- Carries freshly cut tea shoots, in a stream of air, from a picking nozzle up to a canister.
- Datum: the middle of the lower seat. The lower socket leans 20 degrees from the vertical.
- The upper seat is 145 mm higher and 17.5 mm to the side towards which the lower socket leans; its socket is vertical.
- Both sockets are 12 mm deep, with a bore of 40.4 mm and a rubber ring that measures 39.2 mm inside.
- Suction of up to 0.9 kPa, no other load.
- The operator must see a blockage, and pull the part out for washing every day.
- Shoots must not catch on the way.
- 20 a year.

Seeing a blockage calls for a clear part, and shoots that must not catch call for a smooth one without joints. Both point to a single piece of acrylic tube, 40 mm outside with a 2 mm wall, bent hot over a form.

The sockets' directions differ by 20 degrees, so one bend is enough. From the lower seat the tube runs straight for 30 mm, turns through 20 degrees at a radius of 120 mm, and goes on straight for about 76 mm. Together these give the 17.5 mm of offset and the 145 mm of height. The radius is three times the diameter, which keeps the tube round while it is bent and the turn gentle for the shoots. The straight ends are longer than the sockets, so the rings seal on tube that was never formed.

Each end has a 0.5 mm chamfer outside. That makes it 39 mm across, just under the ring's 39.2 mm, so it slips in without cutting the rubber. No glue or clamp is needed, and it pulls out by hand once the canister is lifted off.

CAD program (OpenSCAD, mm):

```openscad
// Transfer tube. The origin is its seat in the nozzle.

$fn = 96;

PIVOT_Z = 1059;
DUCT_D = 40;
DUCT_WALL = 2;
DUCT_LEAN = 20;
DUCT_R = 120;
DUCT_START = 30;
DUCT_H = -6;
SOCKET = 12;
CAN_W = 64;
CAN_Z = 1186;
DUCT_W = CAN_W - DUCT_R * (1 - cos(DUCT_LEAN)) - DUCT_START * sin(DUCT_LEAN);
DUCT_RISE = DUCT_START * cos(DUCT_LEAN) + DUCT_R * sin(DUCT_LEAN);
DUCT_END = CAN_Z + SOCKET - PIVOT_Z - DUCT_H - DUCT_RISE;
DUCT_EDGE = 0.5;
eps = 0.01;

// Solid run of the duct; extra lengthens both ends
module run(r, extra = 0) {
    rotate([0, DUCT_LEAN, 0])
        translate([0, 0, -extra])
            cylinder(r = r, h = DUCT_START + extra + eps);

    translate([CAN_W - DUCT_W - DUCT_R, 0, DUCT_RISE])
        rotate([90, 0, 0])
            rotate([0, 0, -DUCT_LEAN])
                rotate_extrude(angle = DUCT_LEAN, $fn = 240)
                    translate([DUCT_R, 0])
                        circle(r = r, $fn = 96);

    translate([CAN_W - DUCT_W, 0, DUCT_RISE - eps])
        cylinder(r = r, h = DUCT_END + extra + eps);
}

// Chamfer cutter for an outer edge at z = 0, with the tube above it
module edge_cut() {
    difference() {
        translate([0, 0, -eps])
            cylinder(r = DUCT_D / 2 + 1, h = DUCT_EDGE + eps);
        translate([0, 0, -2 * eps])
            cylinder(r1 = DUCT_D / 2 - DUCT_EDGE - 2 * eps,
                     r2 = DUCT_D / 2 + eps,
                     h = DUCT_EDGE + 3 * eps);
    }
}

module tube() {
    difference() {
        run(DUCT_D / 2);
        run(DUCT_D / 2 - DUCT_WALL, extra = 1);

        rotate([0, DUCT_LEAN, 0])
            edge_cut();
        translate([CAN_W - DUCT_W, 0, DUCT_RISE + DUCT_END])
            mirror([0, 0, 1])
                edge_cut();
    }
}

tube();
```
